Closing the back of a 40 × 20 mm servo body (x −10 to 30 from the output axis), this cover reaches 7.2 mm forward from its rear face, z 0, and also carries a free-turning bracket support on that axis. Inside lie a circuit board at z 4.3 to 5.3, x −8.5 to 8.9, with solder tails and screw heads back to z 2.9, and a Ø17 motor at x 19.55 ending at z 1.5, with two Ø0.8 wires between them, over a 0.2 mm insulating film that is glued to the cover's floor from x −8.5 to 13.7; the middle case has Ø2 × 2.2 holes at x 11, y ±7.6, and M2 screws with Ø3 × 0.9 heads pass at x −8 and 28, y ±8, below the surface. The support has a plain bush of 5 mm bore, 6 mm long, kept by an M3 screw and washer and loaded with 60 N some 5 mm behind the face, while a body bracket needs M2 threads at x 11, y ±7; 3,000 a year, dry indoor use.

Everything here follows from two rooms and one stub axle. I mill the cover from 6061-T6, with the axle in one piece with it, so no joint can loosen under the bracket's load. The axle is Ø4.95 × 6.1 mm: 0.05 mm of running play, and 0.1 mm more length than the bush so that the washer can't clamp it. With the M3 thread through it, 60 N at 5 mm gives 300 N·mm / 10.3 mm³ = 29 MPa. The floor round the axle's foot bears more: as a 1.2 mm plate with that moment at its middle, about 3 × 300 N·mm / (π × 2.475 mm × 1.44 mm²) = 80 MPa, which is still under a third of the alloy's yield of 276 MPa.

The floor is 1.2 mm thick, which leaves 0.3 mm behind the motor, or 0.1 mm where the film reaches under it. A channel joins the board's room to the motor's and leads the wires through. On both sides of the channel the metal stays solid, so the two M2 bracket holes can be blind, 4.2 mm deep, without opening the inside.

On the same solid stand two pegs of Ø1.96 × 1.2 that locate the cover in the middle case. Corner counterbores 1 mm deep sink the screw heads.

The model, in CadQuery:

```python
"""Rear cover. Tray for the control board and the motor's end, with the idler's boss; z = 0 is the rear face."""

import math
import cadquery as cq


class Gear:
    def __init__(self, module, teeth):
        self.module = module
        self.teeth = teeth

    @property
    def pitch_d(self):
        return self.module * self.teeth


LENGTH = 40
WIDTH = 20
AXIS_FROM_END = 10
CASE_X = LENGTH / 2 - AXIS_FROM_END
CORNER_R = 2
REAR_EDGE_BREAK = 0.25
REAR_H = 7.2
CORNER_HOLES = [(CASE_X + sx * 18, sy * 8) for sx, sy in ((-1, -1), (1, -1), (1, 1), (-1, 1))]
MOUNT_SINK_D = 2.2
REAR_MOUNT_HOLES = [(11, -7), (11, 7)]  # blind, in the solid between boards and motor
WALL = 1.2
LEAD_IN = 0.3
M2 = 2
M2_DRILL = 1.6
M2_CLEAR = 2.2
M3 = 3
MOTOR_PINION, FIRST_WHEEL = Gear(0.3, 9), Gear(0.3, 48)
THIRD_PINION, OUTPUT_WHEEL = Gear(0.5, 10), Gear(0.5, 34)
MIDDLE_X = (THIRD_PINION.pitch_d + OUTPUT_WHEEL.pitch_d) / 2
MOTOR_X = MIDDLE_X + (MOTOR_PINION.pitch_d + FIRST_WHEEL.pitch_d) / 2
END_PLAY = 0.05
FLANGED_BUSH_L = 6
IDLER_BOSS_D, IDLER_BOSS_H = 4.95, FLANGED_BUSH_L + 2 * END_PLAY
MOUNT_THREAD_L = 3
MOUNT_DRILL_L = 4.2
ROOM_HALF, ROOM_END_X, ROOM_CORNER, ROOM_R = WIDTH / 2 - WALL, 9.15, 4.4, 2.6
PEGS = [(11, -7.6), (11, 7.6)]
PEG_D = 1.96
PEG_H = 1.2
CHANNEL_END_X, WAIST_R = 14, 0.4
COUNTERBORE_D = 3.1
COUNTERBORE_DEPTH = 1


def both_sides(half):
    """A closed outline of corners (x, y, radius), anticlockwise, from its half at +Y, which is listed toward +X."""
    return [(x, -y, r) for x, y, r in half] + half[::-1]


def board_room(inset=0.0, radius=ROOM_R):
    """Half of the room for the boards; its slanted corners pass the case screws."""
    side, corner = ROOM_HALF - inset, ROOM_CORNER - inset * math.tan(math.radians(22.5))
    return [(-side, corner, radius), (-corner, side, radius), (ROOM_END_X - inset, side, radius)]


def tray(inset=0.0):
    """The board room with the channel that leads the wires to the motor."""
    channel = [(ROOM_END_X - inset, ROOM_CORNER - inset, WAIST_R + inset), (CHANNEL_END_X - inset, ROOM_CORNER - inset, ROOM_R - inset)]
    return both_sides(board_room(inset, ROOM_R - inset) + channel)


CASE_OUTLINE = both_sides([(CASE_X - LENGTH / 2, WIDTH / 2, CORNER_R), (CASE_X + LENGTH / 2, WIDTH / 2, CORNER_R)])
MOTOR_ROOM = both_sides([(MOTOR_X - ROOM_HALF, 4, ROOM_R), (MOTOR_X - 4, ROOM_HALF, ROOM_R), (2 * CASE_X + ROOM_CORNER, ROOM_HALF, ROOM_R), (2 * CASE_X + ROOM_HALF, ROOM_CORNER, ROOM_R)])


def prism(corners, height, z=0):
    """Upright prism on a polygon with rounded corners, from height z."""
    body = cq.Workplane("XY", origin=(0, 0, z)).polyline([(x, y) for x, y, _ in corners]).close().extrude(height)
    for x, y, radius in corners:
        corner = cq.selectors.NearestToPointSelector((x, y, z + height / 2))
        body = body.edges("|Z").edges(corner).fillet(radius)
    return body


pegs = (
    cq.Workplane("XY", origin=(0, 0, REAR_H))
    .pushPoints(PEGS)
    .circle(PEG_D / 2)
    .extrude(PEG_H)
    .faces(">Z")
    .edges()
    .chamfer(LEAD_IN)
)

idler_boss = (
    cq.Workplane("XY")
    .circle(IDLER_BOSS_D / 2)
    .extrude(-IDLER_BOSS_H)
    .faces("<Z")
    .edges()
    .chamfer(LEAD_IN)
)

cover = (
    prism(CASE_OUTLINE, REAR_H)
    .faces("<Z")
    .edges()
    .chamfer(REAR_EDGE_BREAK)
    .cut(prism(tray(), REAR_H, WALL))
    .cut(prism(MOTOR_ROOM, REAR_H, WALL))
    .union(pegs)
    .union(idler_boss)
    .cut(cq.Workplane("XY").circle(M3 / 2).extrude(REAR_H, both=True))
)

cover = (
    cover
    .cut(cq.Workplane("XY").pushPoints(REAR_MOUNT_HOLES).circle(M2 / 2).extrude(MOUNT_THREAD_L))
    .cut(cq.Workplane("XY").pushPoints(REAR_MOUNT_HOLES).circle(M2_DRILL / 2).extrude(MOUNT_DRILL_L))
    .edges("%CIRCLE")
    .filter(lambda e: abs(2 * e.radius() - M2) < 1e-4 and abs(e.Center().z) < 1e-4)
    .chamfer((MOUNT_SINK_D - M2) / 2)
)

cover = (
    cover
    .cut(cq.Workplane("XY").pushPoints(CORNER_HOLES).circle(M2_CLEAR / 2).extrude(REAR_H))
    .cut(cq.Workplane("XY").pushPoints(CORNER_HOLES).circle(COUNTERBORE_D / 2).extrude(COUNTERBORE_DEPTH))
)

result = cover
```
